A robot's forearm ends in a fork that holds its bending wrist. Datum: the bend axis and the arm's middle plane; x to the rear, y right, z up, in mm.

- The wrist is 57 wide and swings 135° each way; its nose is 67 across.
- Right cheek: the wrist gear's fixed ring, 59 across, seats at y 30 with twelve M3 screws on a 52 circle. A bearing flange enters from outside on a 46 pilot.
- Left cheek: a shaft carrier on a 46 pilot, six M3 on a 52 circle.
- Two motors, 40 square and 92 long, lie crosswise at x 148.5, z ±21.5. Each drives a belt outside its own cheek, the upper on the right and the lower on the left.
- Rear joint at x 212: four M5 on an 84 square, 5 mm pins at z ±50.
- A cable bundle enters from the rear.
- Peak bending at the rear joint: 100 N m.
- 1,000 needed yearly.

Two cheeks, a hollow for two motors and a closed rear end make a shape that is best cast whole. At this volume that means A356 in a gravity die with sand cores, then T6, milling and paint.

The cheeks stand 61 mm apart, which leaves 2 mm on each side of the wrist. Round the bores they are milled outside at y ±35, which leaves about 5 mm. On the right a low pad with a 1 mm recess catches the gear's ring and holds the wrist until its screws are in. The fork's root is hollowed to the nose's path at both ends of its swing.

The motors pass through the body one above the other, 3 mm apart, and each hangs from a seat on the side where its belt runs. Milled rims at y ±41 take a cover over each belt.

At the rear, 100 N m gives 100 / (2 × 0.084) = 600 N on each M5 screw of a pair. The top carries a flat pad with threads for connectors and other equipment.

The model, in build123d:

```python
"""Forearm."""

import math
from dataclasses import dataclass
from functools import cache
from build123d import *

RANGE = {"J1": (-240, 240), "J2": (-158, 65), "J3": (-61, 202), "J4": (-200, 200), "J5": (-135, 135), "J6": (-360, 360)}
DRAFT = 1
STOCK = 2
LEAD_IN = 0.5
CATCH, CATCH_PLAY = 1, 0.2              # the recess in a cheek that holds a circular spline until it is bolted
GAUGE_PIN = 5
DRILL_POINT = 140
PITCH = {3: 0.5, 4: 0.7, 5: 0.8, 6: 1, 8: 1.25, 10: 1.5, 12: 1.75}
CLEARANCE = {3: 3.4, 4: 4.5, 5: 5.5, 6: 6.6, 8: 9, 10: 11, 12: 13.5}
FORK_R = 47
FORK_GAP = 30
FORK_SEAT = 35
FORK_RIM = 41
FOREARM_TOP = 52
FOREARM_FLANGE = 204
FOREARM_END = 212
EXTENSION_HALF = 57
WRIST_MOTOR_Z = 21.5
NOSE_D = 67
NOSE_BACK = -48.5


def sin(angle):
    return math.sin(math.radians(angle))


def cos(angle):
    return math.cos(math.radians(angle))


def tan(angle):
    return math.tan(math.radians(angle))


def polar(r, angle, about=(0, 0)):
    return about[0] + r * cos(angle), about[1] + r * sin(angle)


def bolt_circle(pcd, count, start=0):
    return [polar(pcd / 2, start + 360 * k / count) for k in range(count)]


def grid(xs, ys):
    return [(x, y) for x in xs for y in ys]


def both(value):
    return -value, value


def mirrored(corners):
    """An outline that is symmetric about its x axis, from its lower half."""
    return [*corners, *((x, -y, *rest) for x, y, *rest in reversed(corners) if y)]


def level(z, out=1):
    return Plane((0, 0, z), (1, 0, 0), (0, 0, out))


def side(y, out=None):
    return Plane((0, y, 0), (1, 0, 0), (0, out or math.copysign(1, y), 0))


def across(x, out=1, z=0):
    return Plane((x, 0, z), (0, out, 0), (out, 0, 0))


def on(plane, x=0, y=0, z=0, turn=0, flip=False):
    """The plane moved within itself, turned about its normal, and perhaps turned over."""
    return Plane(plane.from_local_coords((x, y, z)), plane.x_dir * cos(turn) + plane.y_dir * sin(turn), -plane.z_dir if flip else plane.z_dir)


def radial(plane, r, angle, z):
    """A plane that looks outward from the given plane's axis."""
    return Plane(plane.from_local_coords((*polar(r, angle), z)), plane.z_dir, plane.x_dir * cos(angle) + plane.y_dir * sin(angle))


def face_through(stretches):
    """A face bounded by points and three-point arcs, with straight lines between them."""
    with BuildSketch() as sketch:
        with BuildLine():
            for this, following in zip(stretches, stretches[1:] + stretches[:1]):
                if len(this) == 3:
                    ThreePointArc(*this)
                if (Vector(this[-1]) - Vector(following[0])).length > 1e-6:
                    Line(this[-1], following[0])
        make_face()
    return sketch.sketch.face()


def outline(corners, inset=0):
    """A polygon of corners (x, y) or (x, y, radius), drawn smaller all round by inset."""
    points = [Vector(*c[:2]) for c in corners]
    if sum(a.cross(b).Z for a, b in zip(points, points[1:] + points[:1])) < 0:
        return outline(corners[::-1], inset)
    stretches = []
    for k, corner in enumerate(corners):
        a, b = (points[k] - points[k - 1]).normalized(), (points[(k + 1) % len(points)] - points[k]).normalized()
        turn = math.atan2(a.cross(b).Z, a.dot(b))
        point = points[k] + Vector(-a.Y - b.Y, a.X + b.X) * (inset / (1 + a.dot(b)))
        if len(corner) == 2:
            stretches.append([point])
            continue
        r = max(corner[2] - inset * math.copysign(1, turn), 0.5) if inset else corner[2]
        leg = r * abs(math.tan(turn / 2))
        stretches.append([point - a * leg, point + (b - a).normalized() * (math.hypot(r, leg) - r), point + b * leg])
    return face_through(stretches)


def rectangle(x0, x1, y0, y1, r=0):
    return outline([(x, y, r) if r else (x, y) for x, y in ((x0, y0), (x1, y0), (x1, y1), (x0, y1))])


def disc(d, at=(0, 0)):
    return Face(Wire.make_circle(d / 2, Plane((*at, 0))))


def wrap(circles, inset=0):
    """The outline of a band laid anticlockwise round circles (x, y, r); it runs inside those whose r is negative."""
    normals = [math.degrees(math.atan2(b[1] - a[1], b[0] - a[0]) - math.acos((a[2] - b[2]) / math.dist(a[:2], b[:2])))
               for a, b in zip(circles, circles[1:] + circles[:1])]
    arcs = []
    for k, (x, y, r) in enumerate(circles):
        sweep = (normals[k] - normals[k - 1]) % 360 - (360 if r < 0 else 0)
        arcs.append([polar(r - inset, normals[k - 1] + sweep * share, (x, y)) for share in (0, 0.5, 1)])
    return face_through(arcs)


def prism(plane, face, z0, z1, taper=0):
    with BuildPart() as part:
        extrude(plane.offset(z0) * face, z1 - z0, taper=taper)
    return part.part


def rod(plane, d, z0, z1, at=(0, 0), taper=0):
    return prism(plane, disc(d, at), z0, z1, taper)


def spun(plane, profile):
    """A profile of (radius, height) corners revolved about the plane's normal."""
    with BuildPart() as part:
        revolve(Plane.XZ * outline(profile), Axis.Z)
    return plane * part.part


def drafted(face, half, edge=0):
    """A side outline drawn to both sides of the die's parting at y = 0, with its outer edges rounded."""
    with BuildPart() as part:
        extrude(Plane.XZ * face, half, taper=DRAFT)
        if edge:
            fillet(part.faces().sort_by(Axis.Y)[0].edges(), edge)
        mirror(about=Plane.XZ)
    return part.part


@dataclass
class Milled:
    """A face, seat or window: all within the region is taken away, from the plane up to height."""
    name: str
    plane: Plane
    region: Face
    height: float
    cutter: float = 20

    def solids(self):
        return [prism(self.plane, self.region, 0, self.height)]


@dataclass
class Bored:
    """A flat-bottomed round pocket below the plane; a fit is H7 with a lead-in. cored: the hole that is there before."""
    name: str
    plane: Plane
    d: float
    depth: float
    fit: bool = False
    cored: float = 0
    points: tuple = ((0, 0),)

    def solids(self):
        r = self.d / 2
        mouth = [(r, -LEAD_IN), (r + LEAD_IN, 0)] if self.fit else [(r, 0)]
        return [spun(on(self.plane, *p), [(0, -self.depth), (r, -self.depth), *mouth, (0, 0)]) for p in self.points]


@dataclass
class BackFaced:
    """A round seat on the far side of a wall, at the plane, cut through the wall's bore. lead_in: an O-ring enters the bore from that side."""
    name: str
    plane: Plane
    d: float
    bore: float
    width: float = 4
    lead_in: bool = False

    def solids(self):
        mouth = [rod(self.plane, self.bore + 2 * LEAD_IN, 0, 2 * LEAD_IN, taper=45)] if self.lead_in else []
        return [rod(self.plane, self.d, -self.width, 0), *mouth]


@dataclass
class Drilled:
    name: str
    plane: Plane
    points: list
    d: float
    depth: float
    reamed: bool = False

    @property
    def drill(self):
        return self.d, self.depth

    def solids(self):
        d, depth = self.drill
        step = [(d / 2, -self.depth), (self.d / 2, -self.depth)] if d < self.d else []
        hole = spun(Plane.XY, [(0, -depth - d / 2 / tan(DRILL_POINT / 2)), (d / 2, -depth), *step, (self.d / 2, 0), (0, 0)])
        return [on(self.plane, *p) * hole for p in self.points]


class Tapped(Drilled):
    """Coarse threads of the given depth, drilled two pitches deeper."""

    @property
    def drill(self):
        return self.d - PITCH[self.d], self.depth + 2 * PITCH[self.d]


def machine(cuts):
    """Takes the machined features out of the part that is being built."""
    if cuts:
        add([solid for cut in cuts for solid in cut.solids()], mode=Mode.SUBTRACT)


def casting(skin, cores, cuts):
    with BuildPart() as part:
        add(skin)
        for core in cores:
            add(core, mode=Mode.SUBTRACT)
        machine(cuts)
    return part.part


@dataclass(frozen=True)
class Motor:
    """AC servo motor: flange face at z = 0, shaft up, brake and encoder behind the stator, sockets toward +x."""
    watts: int
    torque: float
    square: float
    pcd: float
    pilot: float
    screw: int
    ear: float
    shaft: float
    shaft_length: float
    stator: float
    brake: float
    encoder: float
    grams: int
    leads: bool = False                 # flying leads that leave toward the back, in place of sockets

    @property
    def bolts(self):
        return bolt_circle(self.pcd, 4, 45)

    @property
    def power_socket(self):
        return radial(Plane.XY, self.square / 2 + 1, 0, 9 - self.stator)

    @property
    def encoder_socket(self):
        return radial(Plane.XY, self.square / 2 + 1, 0, -self.stator - self.brake - 7)

    @property
    def power_lead(self):
        return on(level(3 - self.stator, -1), self.square / 2 + 2)

    @property
    def encoder_lead(self):
        return on(level(-self.stator - self.brake - self.encoder - 1, -1), *polar(20, 255))


MOTOR_100 = Motor(100, 0.32, square=40, pcd=46, pilot=30, screw=3, ear=5, shaft=8, shaft_length=25, stator=52, brake=22, encoder=18, grams=600)


@dataclass(frozen=True)
class Reducer:
    """Hat-type strain wave gear with cross roller bearing: the circular spline's face at z = 0, the flexspline's at -length."""
    size: int
    ratio: int
    od: float
    spline: float
    length: float
    ring: float
    teeth_d: float
    pilot: float
    outer_pcd: float
    inner_pcd: float
    inner_count: int
    screw: int
    cam: float
    bore: float
    set_screw: int
    grams: int
    clock: float = 0

    @property
    def outer_bolts(self):
        return bolt_circle(self.outer_pcd, 12, self.clock)

    @property
    def inner_bolts(self):
        return bolt_circle(self.inner_pcd, self.inner_count)

    @property
    def o_ring(self):
        return self.spline + 3

    @property
    def hub_z(self):
        return -CAM_DEPTH - self.cam - HUB_LENGTH / 2


CAM_DEPTH = 4
HUB_LENGTH = 7
SIZE_17 = Reducer(17, 80, od=80, spline=59, length=18.5, ring=11, teeth_d=43, pilot=46, outer_pcd=74, inner_pcd=52, inner_count=12, screw=3, cam=6, bore=8, set_screw=3, grams=420)


@dataclass(frozen=True)
class Belt:
    """An AT5 or AT3 belt stage; the motor's pulley has MOTOR_TEETH."""
    pitch: int
    width: float
    teeth: int
    driven: int

    def outside(self, teeth):
        return round(teeth * self.pitch / math.pi - {5: 1.22, 3: 0.41}[self.pitch], 2)

    @property
    def ratio(self):
        return self.driven / MOTOR_TEETH

    @property
    def centres(self):
        straight = self.pitch * (self.teeth - (self.driven + MOTOR_TEETH) / 2) / 4
        return straight + math.sqrt(straight ** 2 - (self.pitch * (self.driven - MOTOR_TEETH) / math.pi) ** 2 / 8)


MOTOR_TEETH = 32
WRIST_BELT = Belt(3, 6, 132, 32)


@dataclass(frozen=True)
class Mount:
    """A motor on its slotted plate. The plate's x runs along the belt, away from the joint; the motor is turned on it."""
    motor: Motor
    thick: float
    slots: tuple
    screw: int
    turn: float = 0

    def shape(self, inset=0):
        lobes = [(*polar(self.motor.pcd / 2, self.turn + a), self.motor.square / 2 - self.motor.pcd / 2 * cos(45)) for a in range(45, 360, 90)]
        lobes += [(x, y, 1.2 * self.screw + SLOT_TRAVEL) for x, y in self.slots]
        lobes.sort(key=lambda c: math.atan2(c[1], c[0]))
        reach = lambda c, a: c[0] * cos(a) + c[1] * sin(a) + c[2]
        outermost = {max(lobes, key=lambda c: reach(c, a + 0.5)) for a in range(360)}
        return wrap([c for c in lobes if c in outermost], inset)

    def window(self, play=2.5):
        half = self.motor.square / 2 + play
        return Rot(0, 0, self.turn) * rectangle(-half, half, -half, half, 6)


SLOT_TRAVEL = 1.5
WRIST_MOUNT = Mount(MOTOR_100, 3, ((-31, 4), (31, -9), (31, 9)), 4)
J5_AXIS = side(FORK_GAP)
WRIST_MOTOR_X = math.sqrt(WRIST_BELT.centres ** 2 - WRIST_MOTOR_Z ** 2)
J5_MOTOR = on(side(FORK_SEAT), WRIST_MOTOR_X, -WRIST_MOTOR_Z)
J6_MOTOR = on(side(-FORK_SEAT), WRIST_MOTOR_X, -WRIST_MOTOR_Z)
TIE_SCREWS = grid(both(6), [0])
EXTENSION_BOLTS = grid(both(42), both(42))
EXTENSION_DOWELS = grid([0], both(50))


def octagon(half, corner, r=8):
    """The section of the forearm's root, with a faint ridge at the die's parting."""
    flat, ridge = half - corner, half + (half - corner) * tan(1.5)
    return outline(mirrored([(-half, -flat, r), (-flat, -half, r), (0, -ridge), (flat, -half, r), (half, -flat, r)]))


FORK_SCREWS = [(-42, 0), *grid((0, 83), both(42)), *grid([197], both(46))]
MOUNT_SCREWS, DECK_SCREWS, MOUNT_Z = grid((156, 190), both(31)), grid([120], both(22)), FOREARM_TOP + 1
J5_GAUGE = [polar(38, 135)]                                         # under the left cover
FOREARM_TIE = on(across(FOREARM_END), 0, -19)
FOREARM_EARTH = [(194, -22)]                                        # on the bare rim under the right cover


def fork_outline(inset=0, end=FOREARM_FLANGE - 0.5):
    r, top = FORK_R - inset, FOREARM_TOP - inset
    return face_through([[(0, r), (-r, 0), (0, -r)], [(88, -r)], [(110, -top)], [(end - inset, -top)], [(end - inset, top)], [(110, top)], [(88, r)]])


def nose_room(angle, grow=0):
    """What the wrist's nose takes up at an end of J5."""
    return Rot(0, angle, 0) * rod(across(0), NOSE_D + 4 + 2 * grow, -130, NOSE_BACK + 1 + grow)


@cache
def forearm_skin():
    with BuildPart() as part:
        add(drafted(fork_outline(-FORK_RIM * tan(DRAFT), FOREARM_FLANGE + 3), FORK_RIM + 1.5))
        add(prism(across(0), octagon(EXTENSION_HALF, 15), 190, 220) & drafted(rectangle(FOREARM_FLANGE - 0.5, FOREARM_END + 2.5, -70, 70), 60))
        add(drafted(rectangle(114, FOREARM_FLANGE + 1, 45, MOUNT_Z + STOCK), 37))
    return part.part


@cache
def forearm_cores():
    inner, x = FORK_GAP + 0.5, WRIST_MOTOR_X
    with BuildPart() as fork:
        add(prism(Plane.XZ, outline(mirrored([(-70, -70), (50, -70), (66, 0, 70)])), -inner, inner))
        for angle in RANGE["J5"]:
            add(nose_room(angle))
        for hand in (-1, 1):
            add(prism(Plane.XZ, face_through([[polar(FORK_R + 0.5, hand * a) for a in (110, 75, 45)], [polar(95, hand * 45)], [polar(75, hand * 110)]]), -35, 35))
        add(rod(side(FORK_GAP), SIZE_17.spline + 7, -CATCH, 2), mode=Mode.SUBTRACT)
        add(rod(Plane.XZ, SIZE_17.pilot - 2 * STOCK, -65, 65))
    with BuildPart() as room:
        add(prism(Plane.XZ, outline(mirrored([(71, -10, 4), (105, -44, 4), (118, -45.5), (FOREARM_FLANGE, -45.5, 4)])), -29, 29))
        for hand in (-1, 1):
            add(prism(side(hand * FORK_SEAT), outline([(x - 23, -44, 3), (x + 23, -44, 3), (x + 23, -2, 3), (198, -2, 4), (198, 36, 4), (188, 44, 4), (x - 23, 44, 3)]), -8, 25))
        add(prism(level(0), rectangle(132, 197, -25, 25, 5), 40, 80))
        add(prism(across(0), rectangle(-26, 26, -9, 38, 8), 195, 240))
    return [fork.part, room.part]


FOREARM_CUTS = [
    *(cut for hand in (-1, 1) for cut in (
        Milled("cover rim", side(hand * FORK_RIM), rectangle(-85, FOREARM_FLANGE, -90, 90), 2, 63),
        Tapped("cover screws", side(hand * FORK_RIM), FORK_SCREWS, 3, 6.5),
        Bored("flange seat", side(hand * FORK_RIM), 62, FORK_RIM - FORK_SEAT, cored=40),
        Bored("J5 bore", side(hand * FORK_SEAT), SIZE_17.pilot, 7.5, True, 40))),
    *(cut for plane in (J5_MOTOR, J6_MOTOR) for cut in (
        Milled("motor plate seat", plane, WRIST_MOUNT.shape(-2), FORK_RIM - FORK_SEAT, 10),
        Tapped("motor plate screws", plane, WRIST_MOUNT.slots, 4, 7.5))),
    BackFaced("circular spline seat", J5_AXIS, SIZE_17.spline + CATCH_PLAY, SIZE_17.pilot),
    Drilled("circular spline bolts", side(FORK_SEAT), SIZE_17.inner_bolts, CLEARANCE[3], 6),
    Tapped("cross shaft carrier screws", side(-FORK_SEAT), SIZE_17.inner_bolts[::2], 3, 6),
    Drilled("J5 gauge hole", side(-FORK_RIM), J5_GAUGE, GAUGE_PIN, 13, reamed=True),
    Milled("back face", across(FOREARM_END), rectangle(-95, 95, -62, 62), 3, 63),
    Tapped("extension bolts", across(FOREARM_END), EXTENSION_BOLTS, 5, 10),
    Drilled("extension dowels", across(FOREARM_END), EXTENSION_DOWELS, 5, 6, reamed=True),
    Tapped("bracket screws", FOREARM_TIE, TIE_SCREWS, 4, 10),
    Tapped("earth screw", side(FORK_RIM), FOREARM_EARTH, 4, 9),
    Milled("connector mount seat", level(MOUNT_Z), rectangle(100, FOREARM_FLANGE - 0.5, -55, 55, 11), 6),
    Tapped("connector mount screws", level(MOUNT_Z), MOUNT_SCREWS, 3, 6.5),
    Tapped("equipment screws", level(MOUNT_Z), DECK_SCREWS, 4, 11),
]


@cache
def make_forearm():
    return casting(forearm_skin(), forearm_cores(), FOREARM_CUTS)


result = make_forearm()
```
